The last long link of a robot thumb needs a skin on its palm side. Datum: the knuckle's axis at x 0, X to the tip, Z out of the back.

- The metal frame inside is 14.6 mm wide and reaches from z -7.2 to 7.2, with corners on a 9.3 mm radius. It runs from x 14.2 to about 32. Both its sides have a groove at z 3.5, 2.6 mm wide and 0.5 deep, from x 18.9 forward.
- A separate cover closes the back. It meets this skin at z 3.5, or at z 0.6 beyond x 30, and needs the upper half of each groove.
- Behind x 14.2 the root's band is 19 mm wide, down to z -9.3; carry its outline on.
- The next link turns 0 to 100° about x 39. Its ears have a 6 mm radius, and its pad ends in a 40° facet.

A gripped handle may press on it with 75 N. It must come off without dismantling the thumb. 400 a year.

At 400 a year a mould isn't justified, so this is sintered in PA12 and painted.

It is a trough with a 1.05 mm wall that starts 0.1 mm from the root's band and tapers slightly toward the tip. A bead along each side, 0.45 mm deep, snaps into the lower half of the frame's groove. The frame's round corners lead the beads in, and a blade in the seam lifts them out again.

A handle's 75 N shouldn't bend the thin floor. Two ribs, 1 mm wide, stand on it and rest on the frame from x 14.5 forward. Over nearly 17 mm of length they take 75 / 33 = 2.3 MPa, little for nylon. If they began at x 20, like the beads, 5.7 mm of floor behind them would stand about 1 mm off the frame, and a handle would bend it there.

Sintering holds only about ±0.2 mm. With 0.02 mm of play at both beads and ribs, some skins wouldn't snap in, and others would rattle. So the ribs are drawn 0.2 mm taller than that and then filed, with any inner corner that touches the frame, until the beads snap in.

The front edge leans back toward the palm side, because the next link's ears swing 10° past square. Below z -7.8 it falls away at 40° to clear the pad. Two fine grooves, 0.4 mm wide and 0.25 deep, mark a band at each end.

CAD program (build123d, mm):

```python
"""Thumb sleeve."""

import math
from bisect import bisect
from functools import cache
from itertools import accumulate
from types import SimpleNamespace as Sizes
from build123d import *

FINGER_MOTOR = Sizes(name="Finger motor", d=12, length=25, shaft=4, tail=2, reach=0, ratio=180, constant=4.8, ohms=9, heat=0.8, grams=18, lock=(2, 3), driver="Link driver board")
SHORT_MOTOR = Sizes(name="Short motor", d=13, length=17, shaft=4, tail=2, reach=0, ratio=180, constant=4.8, ohms=28, heat=1.1, grams=15, lock=(2, 3), driver="Link driver board")
SLIP = 0.02
LARGE = Sizes(name="Large", module=0.6, pinion=9, wheel=19, face=0.33, shaft=4, bearing=(5, 8, 2), seats=(-2.7, 4), radius=6.8, lid=12.3, motor_face=7.6, ear_r=6, ear_out=8.5, cap=11, stem=2,
              travel=100, peak=0.64, speed=12, journal=6.2, cradle=7.2, eye=1.6)
HEEL_REACH = 5
SWING_GAP = 0.3
YOKE_REAR, YOKE_FRONT, FULL = 11.5, 14.2, 4.2
SLEEVE_WALL = 1.05
SLEEVE_SEAM = (1.2, 0.4, 0.25)  # the band at the end of a first link's sleeve, and the width and depth of its seam
ROOT_BAND, BAND_STEP = 2.3, 0.15  # the thumb's second band; a finger's band is set back instead of grooved
CATCH_GROOVE, BARB, SPLIT_STEP, SLEEVE_DRAFT = (2.6, 0.5), 0.45, (9, 0.6), 0.6  # width and depth; the seam drops that far behind the hinge to that height, and keeps the sleeve off the ears
FLOOR_RIBS = (2.4, 3.4)  # Y of the sides of the ribs that pass a grip on to the frame
RIB_START, RIB_STOCK = 0.3, 0.2  # how far before the frame's rear end they begin; extra height, filed off until the beads snap in
WAIST = ((YOKE_REAR - 1, 6.25), (13.2, 6.25), (19, 7), (20.3, 10.4))  # X and half width of a finger's root, which swings past the next knuckle
PROXIMAL = Sizes(name="Proximal", length=47, start=YOKE_FRONT, half=7.3, high=6.8, corner=9, hinge=LARGE, root=None, motor=FINGER_MOTOR, board=28.5, split=(3.5, 22),
                 first=(9.5, -9.3, 10), last=(8.85, -8.85, 9.65), lip=8.8, facet=None, screws=(4.4, 6.2), stop=(HEEL_REACH, 5.9))
THUMB_LINK = Sizes(name="Thumb", length=39, start=YOKE_FRONT, half=7.3, high=7.2, corner=9.3, hinge=LARGE, root=None, motor=SHORT_MOTOR, board=24, split=(3.5, 20),
                   first=(9.5, -9.3, 11.2), last=(9.1, -8.9, 10.6), lip=8.4, facet=-7.8, screws=(5.7, 5.5), stop=(5.4, 6.4))
PAD_FACET = 40
SEAM_GAP = 0.1
X, Y, Z = Vector(1, 0, 0), Vector(0, 1, 0), Vector(0, 0, 1)


def point(place, *p):
    return (place * Pos(*p)).position


def heading(place, way):
    return point(place, *way) - place.position


def block(x, y, z, mode=Mode.ADD, place=Location()):
    """A box between pairs of coordinates."""
    with Locations(place * Pos(sum(x) / 2, sum(y) / 2, sum(z) / 2)):
        Box(abs(x[1] - x[0]), abs(y[1] - y[0]), abs(z[1] - z[0]), mode=mode)


def prism(sketch, way, start, end, mode=Mode.ADD, place=Location()):
    """Extrudes a sketch drawn as seen along X (y, z), Y (x, z) or Z (x, y) from start to end."""
    plane = Plane.YZ if way == X else Plane.XZ if way == Y else Plane.XY
    return extrude(place * Pos(way * start) * Location(plane) * sketch, end - start, dir=heading(place, way), mode=mode)


def outline(*points, radius=0):
    with BuildSketch() as s:
        with BuildLine():
            Polyline(*points, close=True)
        make_face()
        if radius:
            fillet(s.vertices(), radius)
    return s.sketch


def oval_points(y0, y1, z0, z1, n, count, lower=False):
    """Evenly spaced points of a superellipse (n: 2 an ellipse, 6 nearly square), or of a lower half that hangs from z1."""
    power = lambda v: math.copysign(abs(round(v, 12)) ** (2 / n), v)
    mid, high = (z1, z1 - z0) if lower else ((z0 + z1) / 2, (z1 - z0) / 2)
    turns = [math.pi * (1 + k / 800 if lower else 1 + k / 400) for k in range(801)]
    fine = [((y0 + y1) / 2 + (y1 - y0) / 2 * power(math.cos(t)), mid + high * power(math.sin(t))) for t in turns]
    run = [0, *accumulate(math.dist(a, b) for a, b in zip(fine, fine[1:]))]
    spots = [(bisect(run, s := run[-1] * k / count) - 1, s) for k in range(count)]
    points = [tuple(a + (b - a) * (s - run[i]) / (run[i + 1] - run[i]) for a, b in zip(fine[i], fine[i + 1])) for i, s in spots]
    return points + fine[-1:] * lower


def even(rows, count):
    """Rows at even steps, on curves that pass through the given ones and never overshoot them."""
    steps = [math.hypot(b[0] - a[0], max(abs(v - u) for u, v in zip(a[1:5], b[1:5]))) for a, b in zip(rows, rows[1:])]
    rates = [[(v - u) / h for u, v in zip(a, b)] for a, b, h in zip(rows, rows[1:], steps)]
    slopes = [rates[0], *([2 * p * q / (p + q) if p * q > 0 else 0 for p, q in zip(a, b)] for a, b in zip(rates, rates[1:])), rates[-1]]
    out = []
    for i in range(count):
        s, k = i * sum(steps) / (count - 1), 0
        while k < len(steps) - 1 and s > steps[k]:
            s, k = s - steps[k], k + 1
        t, h = s / steps[k], steps[k]
        out.append([(1 + 2 * t) * (1 - t) ** 2 * a + t * (1 - t) ** 2 * h * p + t * t * (3 - 2 * t) * b + t * t * (t - 1) * h * q
                    for a, b, p, q in zip(rows[k], rows[k + 1], slopes[k], slopes[k + 1])])
    return out


@cache
def skin(rows, wall=0.0, lower=False):
    """A smooth solid along X through rows; with wall, the room inside it."""
    if wall:
        near = [(rows[max(k - 1, 0)], rows[min(k + 1, len(rows) - 1)]) for k in range(len(rows))]
        rows = [[r[0], *(r[i] + wall * math.hypot(1, (b[i] - a[i]) / (b[0] - a[0])) * (1 if i % 2 else -1) for i in range(1, 5)), r[5]] for r, (a, b) in zip(rows, near)]
        rows[0][0], rows[-1][0] = rows[0][0] - 0.1, rows[-1][0] + 0.1
    sections = []
    for x, *sizes in even(rows, 2 * len(rows)) if len(rows) > 2 else rows:
        points = [Vector(x, *p) for p in oval_points(*sizes, 20 if lower else 40, lower)]
        curve = Edge.make_spline(points, periodic=not lower, parameters=list(range(len(points) + (not lower))))
        sections.append(Wire([curve, Edge.make_line(points[-1], points[0])] if lower else [curve]))
    return Solid.make_loft(sections)


def waist(mode=Mode.SUBTRACT):
    """All that lies beside a finger's root."""
    for s in (1, -1):
        prism(outline(*[(x, s * y) for x, y in (*WAIST, (WAIST[0][0], WAIST[-1][1]))]), Z, -12, 12, mode)


def swing_line(h, reach, z):
    """How far behind a hinge a link must end at height z, to clear an edge that lies reach from the next link's axis."""
    over = math.radians(max(h.travel - 90, 0))
    return (reach + SWING_GAP) / math.cos(over) - min(z, 0) * math.tan(over)


def sleeve_screw(link):
    return link.length - link.hinge.motor_face + 1.9


def sleeve_draft(link, x):
    """What a drafted face has gained at x, counted from the step in the seam."""
    return (x - link.length + SPLIT_STEP[0]) * math.tan(math.radians(SLEEVE_DRAFT))


def catch_edge(link, x, side, play=0.0):
    """A point on the upper or lower edge of the groove for the beads, which tapers with their draft."""
    return x, link.split[0] + side * (CATCH_GROOVE[0] / 2 + sleeve_draft(link, x) - play)


def sleeve_rows(link):
    h = link.hinge
    (w0, b0, t0), (w1, b1, t1) = link.first, link.last
    x0, x1 = link.start, link.length - h.motor_face
    row = lambda x, top=None: (x, -(w := w0 + (w1 - w0) * (f := (x - x0) / (x1 - x0))), w, b0 + (b1 - b0) * f, top or t0 + (t1 - t0) * f, FULL)
    return row(-1 if link.root else x0 - 1), row((x0 + x1) / 2), row(x1), row(link.length + 1, link.lip)


def sleeve_start(link):
    """Its rear edge, seen from the side, from the palm side up; over a hinge it has a lip."""
    h = link.root
    if not h:
        return [(link.start + SEAM_GAP, -30), (link.start + SEAM_GAP, 30)]
    return [(link.start + 1.6, -30), (link.start + 1.6, -9), (link.start + SEAM_GAP, -2), (link.start + SEAM_GAP, h.ear_r + 0.1), (0.5, h.radius + 0.3), (0.5, 30)]


def sleeve_end(link):
    """What is cut from its front: room for the ears over their whole swing, and before a fingertip a facet that clears its pad."""
    h, end = link.hinge, link.length
    edge = lambda z: (end - swing_line(h, h.ear_r, z) - 0.1, z)
    below = [edge(link.facet), (edge(link.facet)[0] - (30 + link.facet) * math.tan(math.radians(PAD_FACET)), -30)] if link.facet else [edge(-30)]
    with BuildSketch() as s:
        with BuildLine():
            arc = CenterArc((end, 0), end - edge(0)[0], 100, 80)
            Polyline(arc @ 1, *below, (end + 30, -30), (end + 30, 30), ((arc @ 0).X, 30), arc @ 0)
        make_face()
    return s.sketch


def above_seam(link, gap):
    """Seen from the side: the cover's share, which begins that gap beyond the seam."""
    drop = link.length - SPLIT_STEP[0] + gap
    seam = [(x, z + gap - sleeve_draft(link, x)) for x, z in ((-40, link.split[0]), (drop, link.split[0]), (drop, SPLIT_STEP[1]), (90, SPLIT_STEP[1]))]
    return outline(*seam, (90, 40), (-40, 40))


def sleeve_room(link):
    """The inside, less the beads, the floor's ribs, and the two ribs that the screw draws onto the frame."""
    x, (seam, rear), ribs, drop, end = sleeve_screw(link) - 0.6, link.split, link.start + RIB_START, link.length - SPLIT_STEP[0], link.length + 2
    edge, tip, flare = lambda at, side: catch_edge(link, at, side, SLIP), lambda at: link.half - BARB - sleeve_draft(link, at), sleeve_draft(link, end) - sleeve_draft(link, ribs)
    with BuildPart() as p:
        add(skin(sleeve_rows(link), SLEEVE_WALL))
        with BuildPart(mode=Mode.SUBTRACT):
            prism(outline(edge(rear, -1), edge(drop, -1), (drop, seam + SEAM_GAP / 2), (end, seam + SEAM_GAP / 2 - sleeve_draft(link, end)), edge(end, 1), edge(rear, 1)), Y, -12, 12)
            prism(outline((0, -tip(0)), (end, -tip(end)), (end, tip(end)), (0, tip(0))), Z, 0, 12, Mode.SUBTRACT)
        for s in (1, -1):
            prism(outline((x, s * 1.1), (end, s * 1), (end, s * 2.3), (x, s * 2.2)), Z, link.hinge.radius + 0.03, 12, Mode.SUBTRACT)
            prism(outline((ribs, s * FLOOR_RIBS[0]), (end, s * (FLOOR_RIBS[0] - flare)), (end, s * (FLOOR_RIBS[1] + flare)), (ribs, s * FLOOR_RIBS[1])), Z, -12, RIB_STOCK - link.high - SLIP, Mode.SUBTRACT)
    return p.part


def link_skin(link):
    """The whole skin of a link, before it is split."""
    band, width, depth = SLEEVE_SEAM
    with BuildPart() as p:
        add(skin(sleeve_rows(link)))
        add(sleeve_room(link), mode=Mode.SUBTRACT)
        prism(outline(*sleeve_start(link), (-30, 30), (-30, -30)), Y, -30, 30, Mode.SUBTRACT)
        prism(sleeve_end(link), Y, -30, 30, Mode.SUBTRACT)
        if link is PROXIMAL:
            waist()
        if link is THUMB_LINK:
            with BuildPart(mode=Mode.SUBTRACT):
                prism(sleeve_end(link), Y, -30, 30, place=Pos(-band - width, 0, 0))
                prism(sleeve_end(link), Y, -30, 30, Mode.SUBTRACT, Pos(-band, 0, 0))
                block((link.start + ROOT_BAND, link.start + ROOT_BAND + width), (-30, 30), (-30, 30))
                add(skin(sleeve_rows(link), depth), mode=Mode.SUBTRACT)
    return p.part


link = THUMB_LINK

with BuildPart() as p:
    add(link_skin(link))
    prism(above_seam(link, -SEAM_GAP / 2), Y, -30, 30, Mode.SUBTRACT)
    if link is PROXIMAL:
        with BuildPart(mode=Mode.SUBTRACT):
            prism(sleeve_end(link), Y, -30, 30, place=Pos(-SLEEVE_SEAM[0], 0, 0))
            add(skin(sleeve_rows(link), BAND_STEP), mode=Mode.SUBTRACT)

result = p.part
```
